- Encloses the motor and brake behind a moving head, and lets their heat out.
- Datum: centre of the head housing's back face; x up, y left, depth rearward.
- Motor with brake: 56.4 mm square about (102, −14.5), 69 mm deep.
- Above: a top plate 96 mm wide, x 138 to 146, rear edge at depth 70. That edge has M3 threads at x 142, y 34, −9.9 and −27.9; the last two also hold a cable-chain bracket.
- A pillar on the housing ends at depth 70 with an M3 thread, at (69, 34).
- Cables enter from behind at (120, 28) through a grommet for a 25 mm hole.
- The head slides past a beam whose top is at x 52, and a chain whose near side is at depth 77.
- 300 a year.

Three sides and a floor have to be closed; the housing and top plate close the rest. One blank of 1.52 mm 5052 does it, laser-cut, with floor and sides bent up from the rear wall.

Pillar and top plate set the rear wall's inner face at depth 70. That clears the brake by only 1 mm, but the outside, at 71.5, still passes the chain by 5.5 mm. The floor's underside at x 57 runs 5 mm above the beam.

The rear wall goes on up over the top plate's edge, so its upper screws go straight in from behind, two of them shared with the chain bracket. The fourth goes into the pillar, so the low end can't rattle. The sides stop 0.3 mm short of their neighbours.

Six slots of 50 × 4 mm lie behind motor and brake, about 1,180 mm² in all. Notches where floor and sides meet keep the bends from tearing. They run on forward as a gap of 2.5 mm along each side of the floor, so it isn't quite closed, but the gap is narrower than the slots.

CAD program (CadQuery, mm):

```python
"""Hood. Lies on its rear wall, with its lower edge at x = 0."""

import math
import cadquery as cq

SHEET = 1.52
CLEARANCE = {3: 3.4, 4: 4.5, 5: 5.5, 6: 6.6}
VENT_SLOT = (50, 4)
VENT_PITCH = 8
GROMMET = (25, 19)
HEAD_X = -79
HEAD_Z = 428
HEAD_L = 276
HEAD_HALF = 48
HEAD_END = 8
HOOD_D, HOOD_LOW = 70, 485 - HEAD_Z
HOOD_POST, HOOD_GROMMET = (HOOD_LOW + 12, 34), (120, 28)
HOOD_VENT_X, HOOD_VENTS = 32, 6  # slots in the rear wall, for the heat of motor and brake
Z_BELT_Y = -14.5
CHAIN_START = -70
LINK_PITCH = 25
LINK_ANGLES = (0, 0, 0, 0, 0, 1, 5, 34, 87, 137, 173, 173, 173, 174, 176, 180)
CHAIN_END_SCREWS = (15, 24)
BRACKET_SCREW_PITCH = 18
BOTH = (1, -1)

CHAIN_END = CHAIN_START + LINK_PITCH * sum(math.cos(math.radians(angle)) for angle in LINK_ANGLES)
BRACKET_Y = HEAD_X - (CHAIN_END - sum(CHAIN_END_SCREWS) / 2)

HOOD_SCREWS = [(x - HOOD_LOW, HOOD_POST[1]) for x in (HOOD_POST[0], (HEAD_L + HEAD_END) / 2)]
BRACKET_SCREWS = [(HEAD_L / 2 + HEAD_END / 2 - HOOD_LOW, BRACKET_Y - s * BRACKET_SCREW_PITCH / 2) for s in BOTH]


def block(x, width, z, y=0):
    """A box between two values on x and z, and of a width about y."""
    return cq.Workplane("XY", origin=(x[0], y, z[0])).box(
        x[1] - x[0], width, z[1] - z[0], centered=(False, True, False)
    )


high, deep = HEAD_L / 2 - HOOD_LOW - 0.3, HOOD_D + SHEET - 0.3
long = HEAD_L / 2 + HEAD_END - HOOD_LOW
relief = 2 * SHEET + 1

sides = (
    block((relief, high), 2 * HEAD_HALF, (0, deep))
    .edges("|X and <Z").fillet(2 * SHEET)
    .cut(
        block((relief, high), 2 * (HEAD_HALF - SHEET), (SHEET, deep))
        .edges("|X and <Z").fillet(SHEET)
    )
)
floor = (
    block((0, long), 2 * (HEAD_HALF - relief), (0, deep))
    .edges("<X and <Z").fillet(2 * SHEET)
    .cut(
        block((SHEET, long), 2 * (HEAD_HALF - relief), (SHEET, deep))
        .edges("<X and <Z").fillet(SHEET)
    )
)

hood = sides.union(floor)
for s in BOTH:
    hood = hood.union(block((0, relief), SHEET, (relief, deep), y=s * (HEAD_HALF - SHEET / 2)))

hood = (
    hood.copyWorkplane(cq.Workplane("XY"))
    .pushPoints(HOOD_SCREWS + BRACKET_SCREWS)
    .circle(CLEARANCE[3] / 2)
    .cutBlind(SHEET)
    .pushPoints([(HOOD_GROMMET[0] - HOOD_LOW, HOOD_GROMMET[1])])
    .circle(GROMMET[0] / 2)
    .cutBlind(SHEET)
    .pushPoints([
        (HOOD_VENT_X + (i - (HOOD_VENTS - 1) / 2) * VENT_PITCH, Z_BELT_Y / 2)
        for i in range(HOOD_VENTS)
    ])
    .slot2D(*VENT_SLOT, angle=90)
    .cutBlind(SHEET)
)

result = hood
```
